A tilting table lifts doors of up to 100 kg on nine rollers. Two side rails form its deck; this is one of them, and the same piece must serve left and right.

Datum is the pivot shaft, 20 across, which passes through the rail and must be locked to it by an M6 screw from below. Positions run from there towards the machine:
- rollers: nine at 280 pitch from -625 to 1,615, 46 above; a 12 mm spacer sleeve passes through the rail at each
- cross members, 60 high: at -160, 375 and 1,190, centred 20 above
- foot plate: at -710
- far end: 1,720

Doors ride 73 above the datum and may overhang the rails, so stay below that. The lifting cylinder acts on the member at 375, where each rail sees 285 N m. Width is limited to 25. 40 a year.

The rail is a beam that also has to be slim, so I use a hollow section 80 x 20 x 2.5 on edge, in S235, sawn to 2,430. It is centred 20 above the pivot, level with the cross members, and its top is 13 below the door.

At the lifted member 285 N m on 7,520 mm³, rounded corners allowed for, gives 38 MPa, which leaves plenty for a door set down hard.

The roller holes are 12 mm, through both walls. The spacer sleeve fills them and takes the clamping force, so the screw can't crush the thin tube. They lie 26 above the rail's centre and leave 8 mm of steel over them. The pivot's 20 mm hole is 20 below centre, and a 6.6 hole in the underside admits the screw that locks the shaft.

Every side hole goes straight through, so one drilled rail fits either side.

The part in OpenSCAD (millimetres):

```openscad
// Deck rail.
//
// The origin is the middle of the tube, y runs towards the machine and z up; the pivot's axis lies at y = -505, z = -20.
// The constants ending in _Y and _Z are places in the whole machine, with heights from the floor.

$fn = 96;
eps = 0.1;

function row(count, pitch, middle = 0) =
    [for (k = [0 : count - 1]) middle + (k - (count - 1) / 2) * pitch];

CLEAR_6 = 6.6;
SHAFT_D = 20;
PASS_Z = 895;
ROLLER_D = 54;
ROLLER_Z = PASS_Z - ROLLER_D / 2;
SPACER_D = 12;
MEMBER_Z = 842;
DECK_TUBE = [20, 80, 2.5];
DECK_L = 2430;
DECK_Y = -1615;
DECK_PITCH = 280;
DECK_ROLLERS = row(9, DECK_PITCH, -1625);
PIVOT_Y = -2120;
PIVOT_Z = 822;

w = DECK_TUBE[0];
h = DECK_TUBE[1];
wall = DECK_TUBE[2];

module rectangle(x, y, radius) {
    offset(r = radius)
        square([x - 2 * radius, y - 2 * radius], center = true);
}

// A hollow section with the corner radii of EN 10219.
module tube(section, length) {
    w = section[0];
    h = section[1];
    wall = section[2];
    linear_extrude(height = length, center = true)
        difference() {
            rectangle(w, h, 2 * wall);
            rectangle(w - 2 * wall, h - 2 * wall, wall);
        }
}

// A hole along x through both walls.
module cross_hole(y, z, d) {
    translate([0, y, z])
        rotate([0, 90, 0])
            cylinder(d = d, h = w + 2 * eps, center = true);
}

difference() {
    rotate([90, 0, 0])
        tube(DECK_TUBE, DECK_L);

    for (y = DECK_ROLLERS)
        cross_hole(y - DECK_Y, ROLLER_Z - MEMBER_Z, SPACER_D);

    cross_hole(PIVOT_Y - DECK_Y, PIVOT_Z - MEMBER_Z, SHAFT_D);

    translate([0, PIVOT_Y - DECK_Y, -h / 2 - eps])
        cylinder(d = CLEAR_6, h = wall + 2 * eps);
}
```
